- Carries the electronics in the tapered nose of an underwater glider's pressure hull.
- Datum: the deck's fore end on the centreline; x aft, y across, in mm.
- It rests on two plate edges, 6 thick, centred at x 70 and 263, with M3 screws at y ±30. A fixed structure starts at x 291, and cables go down ahead of it. From it a potentiometer, 20 across, reaches forward to x 267, centred at y -55 (port) and level with the deck.
- Main board: 130 × 90, centred at x 184, on four pressed-in standoffs of 4.2 diameter at x 124 and 244, y ±40.
- Three modules on pressed-in M3 nuts, also 4.2: x 22, y ±21; x 56, y ±27; x 96, y ±27. They weigh under 30 g each.
- A two-pole socket hangs under the fore end by M3 screws at x 5, y ±20.5.
- Hull clearance at deck level: half-width 38 at x 0, 64 at x 119.
- Dry. Four a year.

The parts are light and all fasten at one level, so a flat sheet is enough: 2 mm of 5052-H32, laser cut with every hole in one pass. The sheet is soft enough for standoffs and clinch nuts to be pressed in, so nobody has to hold a nut under the deck.

The hull sets the outline. The main board wants a deck 96 mm wide, but at the fore end the hull leaves only 76 mm. The deck therefore starts 56 mm wide, 10 mm clear on each side, and widens evenly to 96 mm at x 119, where the board begins. From there it runs straight to its end at x 266.

Screws pass through 3.4 mm holes, and the pressed-in parts have 4.2 mm ones. The end corners are rounded to 4 mm.

The aft pair of screws sits only 3 mm from the edge, because the deck ends flush with its support plate. That leaves 1.3 mm of metal behind each hole, acceptable for so light a load.

The part in CadQuery (millimetres):

```python
"""Deck. Stations are distances aft of the glider's nose; the part's own x starts at the deck's fore end, station 280."""

import cadquery as cq

STROKE = 72
DIAPHRAGM_X = 1093
PISTON_L = 48
CYLINDER_END_T = 6
CYLINDER_X = DIAPHRAGM_X - STROKE / 2 - PISTON_L - CYLINDER_END_T
PITCH_TRAVEL = 120
PACK_L = 187
PLATE_T, CAGE_AFT_X = 6, CYLINDER_X - 54
ROLL_BUSH = (25, 28, 16.5, 35, 1.5)
BUFFER = ROLL_BUSH[2] - ROLL_BUSH[4] - PLATE_T
LEAD_ROOM = 25
CARRIAGE_AFT_X = CAGE_AFT_X - LEAD_ROOM - PITCH_TRAVEL / 2 - PLATE_T
PACK_X = CARRIAGE_AFT_X - PACK_L
CARRIAGE_FORE_X = PACK_X - PLATE_T
CAGE_FORE_X = CARRIAGE_FORE_X - PITCH_TRAVEL / 2 - BUFFER - PLATE_T
WEB_X = CAGE_FORE_X - 19
SPACER_L = 25
RACK_AFT_X = WEB_X - SPACER_L - PLATE_T
FIXED_PACK_X = RACK_AFT_X - PACK_L
RACK_FORE_X = FIXED_PACK_X - PLATE_T
DECK_X, DECK_W, DECK_T, DECK_SCREW_OFF = (280, WEB_X - SPACER_L), (56, 96), 2, 30
STANDOFF_D = 4.2
BOARD_HOLE_IN = 5
MAIN_BOARD, MAIN_BOARD_X = (130, 90), 464
MODULES = {"compass": (302, 32, 32), "GPS": (336, 26, 44), "modem": (376, 30, 44)}  # station, length, width
MODULE_EAR = 5
DECK_SOCKET_EARS = 41
DECK_SOCKET_IN = 5
CLEARANCE = {3: 3.4, 4: 4.5, 5: 5.5}


def corners_of(size, centre=(0, 0)):
    return sorted({(centre[0] + i * size[0] / 2, centre[1] + j * size[1] / 2) for i in (-1, 1) for j in (-1, 1)})


def board_holes(size, station=0):
    return corners_of((size[0] - 2 * BOARD_HOLE_IN, size[1] - 2 * BOARD_HOLE_IN), (station, 0))


def module_holes(name, placed=True):
    station, _, width = MODULES[name]
    return corners_of((0, width + 2 * MODULE_EAR), (station * placed, 0))


def deck_socket_holes(station=DECK_X[0]):
    return corners_of((0, DECK_SOCKET_EARS), (station + DECK_SOCKET_IN, 0))


def deck_outline():
    """Flat pieces and boards lie level: X aft, Y to starboard."""
    (fore, aft), (narrow, wide) = DECK_X, DECK_W
    half = [(fore, narrow / 2), (MAIN_BOARD_X - MAIN_BOARD[0] / 2, wide / 2), (aft, wide / 2)]
    points = [(x - fore, -v) for x, v in half] + [(x - fore, v) for x, v in half[::-1]]
    return cq.Sketch().polygon(points + points[:1]).vertices("<X or >X").fillet(4).reset()


fixing = [(x + PLATE_T / 2, k * DECK_SCREW_OFF) for x in (RACK_FORE_X, RACK_AFT_X) for k in (-1, 1)]
deck = cq.Workplane("XY").placeSketch(deck_outline()).extrude(DECK_T)
for points, d in (
    (fixing + deck_socket_holes(), CLEARANCE[3]),
    (board_holes(MAIN_BOARD, MAIN_BOARD_X), STANDOFF_D),
    ([p for name in MODULES for p in module_holes(name)], STANDOFF_D),
):
    holes = cq.Workplane("XY").pushPoints([(x - DECK_X[0], v) for x, v in points]).circle(d / 2).extrude(DECK_T)
    deck = deck.cut(holes)

result = deck
```
